- Carries a hand-insertion card reader in the front bay of a reception robot.
- Datum: the card slot's centre; x across, z up.
- Reader: a body 68 wide and 20 high passes back through the panel. Its front flange has clearance holes for M4 at x ±42, z 0.
- Bay: two upright steel flanges in one plane, with M4 threads at x ±70, z 2 and z -28.
- A ticket printer's underside lies at z 18. Bosses of the bay's cover come up to z -50.
- The panel goes in and out through an opening 151 wide, with the reader on it, and all screws are driven from the front.
- A visitor may shove a card with 50 N.
- Dry indoor use; 200 a year.

A flat plate between the two flanges is enough, so I laser-cut it from 2 mm steel and zinc-plate it. It is 149 mm wide, to pass the opening, and runs from z -36 to 12.

The reader's body needs a window with 0.3 mm of play. Closed at the top, that window would leave a strip only 1.7 mm high, so I leave it open and the plate becomes a U. The web below is 25.7 mm high and takes the load: 25 N a side at 28 mm from the bay screws is 700 N mm, or 41 MPa.

Press-in M4 nuts at x ±42 let the reader be screwed on from the front. Their holes keep 5 mm of metal to the window. Four 4.5 mm holes take the bay screws.

The part in FreeCAD (millimetres):

```python
"""Card panel, drawn flat: y is up, with the card slot's centre at y = 668, and z points to the front."""

import FreeCAD as App
import Part
from FreeCAD import Vector

CARD_Z = 668
THIN = 2
CLEAR = {3: 3.4, 4: 4.5, 5: 5.5, 6: 6.6, 8: 9, 10: 11}
CLINCH = {3: 4.2, 4: 5.4, 5: 6.4}  # holes for press-in nuts
SIDES = (1, -1)  # left, right


def both(*points):
    """The points and their mirror images across x = 0."""
    return [(side * x, *rest) for x, *rest in points for side in SIDES]


BAY_Z = 691
BAY_W = 149
BAY_SCREW_X = 70
CARD_PANEL_SCREWS = both((BAY_SCREW_X, BAY_Z - 21), (BAY_SCREW_X, BAY_Z - 51))
PRINTER_Z = 686
CARD_UNIT = (68, 104, 20)
CARD_UNIT_SCREWS = both((42, CARD_Z))


def holes(points, d):
    """Cylinders for round holes through the panel."""
    return [Part.makeCylinder(d / 2, THIN + 2, Vector(x, y, -1)) for x, y in points]


def pad(x0, x1, y0, y1, radius=0):
    """A rectangular plate, by its edges."""
    plate = Part.makeBox(x1 - x0, y1 - y0, THIN, Vector(x0, y0, 0))
    if radius:
        corners = [e for e in plate.Edges if e.BoundBox.ZLength > THIN / 2]
        plate = plate.makeFillet(radius, corners)
    return plate


panel = pad(-BAY_W / 2, BAY_W / 2, CARD_PANEL_SCREWS[-1][1] - 8, PRINTER_Z - 6, 3)
panel = panel.cut(pad(-CARD_UNIT[0] / 2 - 0.3, CARD_UNIT[0] / 2 + 0.3, CARD_Z - CARD_UNIT[2] / 2 - 0.3, PRINTER_Z))
panel = panel.cut(holes(CARD_PANEL_SCREWS, CLEAR[4]) + holes(CARD_UNIT_SCREWS, CLINCH[4]))

result = panel.removeSplitter()
Part.show(result)
```
